We need the column that holds one vertical guide rail of a large heated printer's bed, 800 a year. Measure from the lift screw's axis at the top of the floor sheet, x towards the cabinet wall. The rail's seat is at x = 60; the rail is 680 long, centred at z = 342, with M4 screws every 60 mm from z = 12 and two 4 mm dowels against its side at y = 9.5, z = 42 and 642. The screw's top support takes two M4 at y = ±26, z = 704, and a sensor two M3 at y = 27, z = 653 and 667.

The floor is 1.5 thick. A 4 mm ledge lies above, its underside at z = 764. Both have a slot 4.2 x 30.2 centred at x = 62. Stay within 45 mm to each side and x = 110. One column may see 330 N, acting 40 mm inward of the screw, at 70 °C.

The load is small, 330 N x 40 mm = 13.2 N m, but the rail must stay straight, so stiffness sets the shape. I fold a channel from 4 mm mild steel: a web 80 wide with flanges reaching 28 mm back from the rail's face. Its second moment is about 33,000 mm⁴, against 427 for the flat web alone. Stress stays near 8 MPa.

Laser cutting and two folds suit the shape, and steel welds to the cabinet and grows with it. A 30 mm tab at each end of the web passes through the floor and the ledge, so the slots place the column before welding.

The web's 4 mm thickness also takes the M4 threads for the rail and the screw support. Welding would pull those holes out of line, so the rail and dowel holes are drilled in a jig afterwards. The dowel holes are then reamed to 3.97, a press fit. The rail's seat stays free of paint.

The model, in build123d:

```python
"""Upright."""

import math
from functools import cache
from build123d import *

FLOOR_Z = 170
FLOOR_T = 1.5
LEDGE_Z = 938
LEDGE_T = 4
RAIL_W = 15
RAIL_PITCH = 60
Z_RAIL = 680
PIN_D, PIN_SEAT, RAIL_PINS = 4, 3.97, (-300, 300)  # dowels and their reamed holes; the rail lies against two
SENSOR_HOLES = (-7, 7)
WEB_X = 60
UPRIGHT_T = 4
TAB_W = 30
Z_RAIL_Z = 342
STEADY_Z = 698
STEADY_HOLES, Z_SENSOR = [(y, STEADY_Z + 6) for y in (-26, 26)], (27, 660)
CUT = Mode.SUBTRACT


def beside(x):
    """Sketch plane (y, z), facing right."""
    return Plane.YZ.offset(x)


def polygon(corners, mode=Mode.ADD):
    """A closed outline through (x, y) or (x, y, corner radius)."""
    points, marks = [Vector(c[0], c[1]) for c in corners], []
    for k, (p, corner) in enumerate(zip(points, corners)):
        if len(corner) > 2 and corner[2]:
            back, on = (points[k - 1] - p).normalized(), (points[(k + 1) % len(points)] - p).normalized()
            half = math.acos(back.dot(on)) / 2
            reach, sag = corner[2] / math.tan(half), corner[2] / math.sin(half) - corner[2]
            marks.append((p + back * reach, p + (back + on).normalized() * sag, p + on * reach))
        else:
            marks.append((p,))
    edges = [Edge.make_three_point_arc(*m) for m in marks if len(m) == 3]
    edges += [Edge.make_line(a[-1], b[0]) for a, b in zip(marks, marks[1:] + marks[:1]) if (a[-1] - b[0]).length > 1e-6]
    face = Face(Wire(edges))
    add(face if face.normal_at().Z > 0 else -face, mode=mode)


def shifted(corners, by, closed=True):
    """The same outline, moved to the left of its direction of travel."""
    points, out = [Vector(c[0], c[1]) for c in corners], []
    for k, p in enumerate(points):
        a, b = p - points[k - 1], points[(k + 1) % len(points)] - p
        a, b = (b, b) if not closed and k == 0 else (a, a) if not closed and k == len(points) - 1 else (a, b)
        a, b = a.normalized(), b.normalized()
        q = p + Vector(-a.Y - b.Y, a.X + b.X) * (by / (1 + a.dot(b)))
        radius = corners[k][2] - math.copysign(1, a.cross(b).Z) * by if len(corners[k]) > 2 else 0
        out.append((q.X, q.Y, radius))
    return out


def folded(line, t):
    """The section of a folded sheet: one face follows the line, and the thickness t lies to its left."""
    turns = [(Vector(*b) - Vector(*a)).cross(Vector(*c) - Vector(*b)).Z for a, b, c in zip(line, line[1:], line[2:])]
    face = [line[0], *((*p, 2 * t if turn > 0 else t) for p, turn in zip(line[1:], turns)), line[-1]]
    polygon(face + shifted(face, t, closed=False)[::-1])


def block(x0, x1, y0, y1, z0, z1, mode=Mode.ADD):
    with Locations(((x0 + x1) / 2, (y0 + y1) / 2, (z0 + z1) / 2)):
        Box(abs(x1 - x0), abs(y1 - y0), abs(z1 - z0), mode=mode)


def bosses(plane, spots, d, height, mode=Mode.ADD):
    """Cylinders that stand on the plane."""
    with Locations(plane), Locations(*spots):
        Cylinder(d / 2, abs(height), align=(Align.CENTER, Align.CENTER, Align.MIN if height > 0 else Align.MAX), mode=mode)


def holes(plane, spots, d, depth):
    """Holes that sink from the plane, against its normal."""
    bosses(plane, spots, d, -depth, CUT)


def rail_holes(length):
    count = int((length - 20) // RAIL_PITCH) + 1
    return [(k - (count - 1) / 2) * RAIL_PITCH for k in range(count)]


Z_RAIL_PINS = [((RAIL_W + PIN_D) / 2, Z_RAIL_Z + a) for a in RAIL_PINS]


@cache
def make_upright():  # its tabs go through floor and ledge; the rail's seat is left bare
    height = LEDGE_Z - LEDGE_T - FLOOR_Z
    with BuildPart() as p:
        with BuildSketch():
            folded([(WEB_X + 28, 40), (WEB_X, 40), (WEB_X, -40), (WEB_X + 28, -40)], UPRIGHT_T)
        extrude(amount=height)
        block(WEB_X, WEB_X + UPRIGHT_T, -TAB_W / 2, TAB_W / 2, -FLOOR_T, height + LEDGE_T)
        holes(beside(WEB_X), [(0, Z_RAIL_Z + a) for a in rail_holes(Z_RAIL)] + STEADY_HOLES, 4, -UPRIGHT_T)
        holes(beside(WEB_X), Z_RAIL_PINS, PIN_SEAT, -UPRIGHT_T)
        holes(beside(WEB_X), [(Z_SENSOR[0], Z_SENSOR[1] + a) for a in SENSOR_HOLES], 3, -UPRIGHT_T)
    return p.part


result = make_upright()
```
